Between a stepper's 18-tooth pinion and a 14-tooth sector of a 72-tooth gear that aims a ball launcher, this gear bridges the gap: both mates are acetal, module 1, 20° pressure angle, 8 mm wide, with centres 24 and 51 mm from its own in one straight line. It turns on a fixed plastic post that tapers from 7.8 mm at the gear's foot to 7.65 mm at its top, in a space 8.4 mm high. Tooth force peaks at 32 N, the movement is a slow sweep to and fro, and the pinion is lowered into mesh from above after the gear is in place; 4,000 a year.

The centre distances fix 30 teeth: 24 = (18 + 30)/2 and 51 = (72 + 30)/2. Nylon PA6 is chosen because both mates are acetal, and unlike plastics wear each other less.

Injection moulding gives the teeth directly. The face is 8 mm wide, which leaves 0.4 mm of end play. At 32 N the tooth root sees about 32 / (8 × 1 × 0.36) = 11 MPa.

Both tooth forces push the post the same way, 64 N in all. On an 8 mm bore over 8 mm that would be 1 MPa. But the bore is parallel and the post tapers, so the gear can lean about half a degree, and its load gathers toward the foot. With only the lower half bearing, the post sees 64 / (8 × 4) = 2 MPa and the tooth root 22 MPa, about half the yield of moist PA6. A slow sweep allows that, so the gear runs straight on the post without a bush.

A solid disc would sink as it cools. One side is therefore hollowed to a 3 mm web between rim and hub. The teeth are bevelled at the top edge, so the pinion finds its way in from above.

The part in FreeCAD (millimetres):

```python
"""Idler."""

from math import acos, cos, degrees, pi, radians, sin, tan

import FreeCAD as App
import Part
from FreeCAD import Vector

FINE_DRAFT = 0.6
MODULE = 1
BACKLASH = 0.15
IDLER_TEETH = 30
PAN_GEAR_WIDE = 8
IDLER_AXLE = 8


def polar(radius, angle):
    return Vector(radius * cos(radians(angle)), radius * sin(radians(angle)), 0)


def gear(teeth):
    """Involute teeth of 20 degrees, the first at angle 0."""
    pitch_r = MODULE * teeth / 2
    base_r, root_r, tip_r = pitch_r * cos(radians(20)), pitch_r - 1.25 * MODULE, pitch_r + MODULE
    involute = lambda r: degrees(tan(a := acos(min(base_r / r, 1))) - a)
    half = lambda r: degrees((pi * MODULE - BACKLASH) / 4 / pitch_r) + involute(pitch_r) - involute(r)
    radii = (max(base_r, root_r), pitch_r, tip_r)
    edges, ends = [], []
    for k in range(teeth):
        middle = 360 * k / teeth
        rise = [polar(r, middle - half(r)) for r in radii]
        fall = [polar(r, middle + half(r)) for r in reversed(radii)]
        start, end = [polar(root_r, middle + way * half(root_r)) for way in (-1, 1)]
        if ends:
            edges.append(Part.makeLine(ends[-1], start))
        if base_r > root_r:
            edges.append(Part.makeLine(start, rise[0]))
        edges.append(Part.Arc(*rise).toShape())
        edges.append(Part.makeLine(rise[-1], fall[0]))
        edges.append(Part.Arc(*fall).toShape())
        if base_r > root_r:
            edges.append(Part.makeLine(fall[-1], end))
        ends += [start, end]
    edges.append(Part.makeLine(ends[-1], ends[0]))
    return Part.Face(Part.Wire(edges))


def posts(points, d, root, tip, lean=FINE_DRAFT):
    """Drafted round bosses, d across at the tip."""
    high, way = abs(tip - root), Vector(0, 0, tip - root)
    if lean:
        return [Part.makeCone(d / 2 + high * tan(radians(lean)), d / 2, high, Vector(x, y, root), way)
                for x, y in points]
    return [Part.makeCylinder(d / 2, high, Vector(x, y, root), way) for x, y in points]


def wells(points, d, mouth, floor, lean=FINE_DRAFT):
    """Drafted round holes, d across at the floor."""
    return posts(points, d, mouth, floor, lean)


def holes(points, d, start, end):
    return posts(points, d, start, end, 0)


def round_body(profile):
    """A profile of (radius, z), revolved about Z."""
    corners = [Vector(r, 0, z) for r, z in profile]
    face = Part.Face(Part.makePolygon(corners + corners[:1]))
    return face.revolve(Vector(0, 0, 0), Vector(0, 0, 1), 360)


CENTRE = [(0, 0)]

tip = MODULE * (IDLER_TEETH / 2 + 1)
p = gear(IDLER_TEETH).extrude(Vector(0, 0, PAN_GEAR_WIDE))
p = p.cut(wells(CENTRE, MODULE * IDLER_TEETH - 7, PAN_GEAR_WIDE, 3))
p = p.fuse(posts(CENTRE, IDLER_AXLE + 4.4, 3, PAN_GEAR_WIDE)).removeSplitter()
p = p.cut(holes(CENTRE, IDLER_AXLE, 0, PAN_GEAR_WIDE))
p = p.cut(round_body([(tip - 1.5, PAN_GEAR_WIDE), (tip + 0.5, PAN_GEAR_WIDE), (tip + 0.5, PAN_GEAR_WIDE - 1.2)]))  # a lead-in for the pinion

result = p.removeSplitter()
Part.show(result)
```
